A steering rack must stay in mesh with its pinion. A sprung part behind the rack pushes it forward, and a fixed plug limits how far it can back away. Design that sprung part; 200 are needed a year.

The datum is the point on the rack's back furthest from the pinion.
- The rack's back is round, 27.9 mm in diameter. It slides ±60 mm at up to 47 mm/s.
- The part moves in a 22.5 mm bore, square to the rack.
- The plug's flat face is set 18.1 mm behind the datum. Rack movement toward it must stay within 0.1 mm.
- The spring is 14 mm outside and 14.1 mm long when fitted, and pushes with about 120 N against the plug.
- Tooth forces push the rack back with up to 1.6 kN.
- The housing is greased and sealed.

The 0.1 mm limit sets the length: 18.03 ±0.02 mm from the rack's back to the rear face, against a plug at 18.1 mm. This leaves a gap of 0.05 to 0.09 mm. Under high tooth load the pad then rests on the plug, and the spring only takes up play.

The pad is of phosphor bronze, which is stiff and slides well on greased ground steel. The body is turned to 22 mm from rod, for a free fit in the bore. A 28 mm cradle is milled across its front, 4 mm deep. It spreads the load over the rack's back, and the rack in it keeps the pad from turning.

The spring sits in a pocket 14.5 mm wide and 14.03 mm deep, so its 14.1 mm fitted length just reaches the plug. A 4 mm floor remains in front of it. The rear ring has about 180 mm² of flat face, which takes 1.6 kN at 9 MPa.

Acetal is quieter, but a pad of it 18 mm long would miss the 0.1 mm limit: the gap to the plug would use all of it, and under 1.6 kN the wall round the pocket (215 mm² in section, 14 mm long, 2.8 GPa) would shorten by another 0.04 mm, so the rack would back away about 0.14 mm. In bronze that wall shortens by only 0.001 mm. With the widest gap, 0.09 mm, the rack backs away about 0.09 mm, which is within the limit.

The part in CadQuery (millimetres):

```python
"""Pressure pad, of phosphor bronze. Cradles the back of the rack, which runs along X and touches the origin."""

import cadquery as cq

LEAD_IN = 0.5
RACK_D = 28
PAD_D = 22
PAD_T = 18.03  # within 0.02 either way: leaves 0.05 to 0.09 to the plug, at 18.1
PAD_CRADLE = 4
PAD_POCKET = (14.5, 14.03)  # leaves a floor of 4

pad = (
    cq.Workplane("XY", origin=(0, 0, -PAD_CRADLE))
    .circle(PAD_D / 2)
    .extrude(PAD_CRADLE + PAD_T)
    .faces("<Z or >Z")
    .edges()
    .chamfer(LEAD_IN)
    .faces(">Z")
    .workplane()
    .hole(PAD_POCKET[0], PAD_POCKET[1])
)

rack = cq.Workplane("YZ").center(0, -RACK_D / 2).circle(RACK_D / 2).extrude(PAD_D, both=True)

result = pad.cut(rack)
```
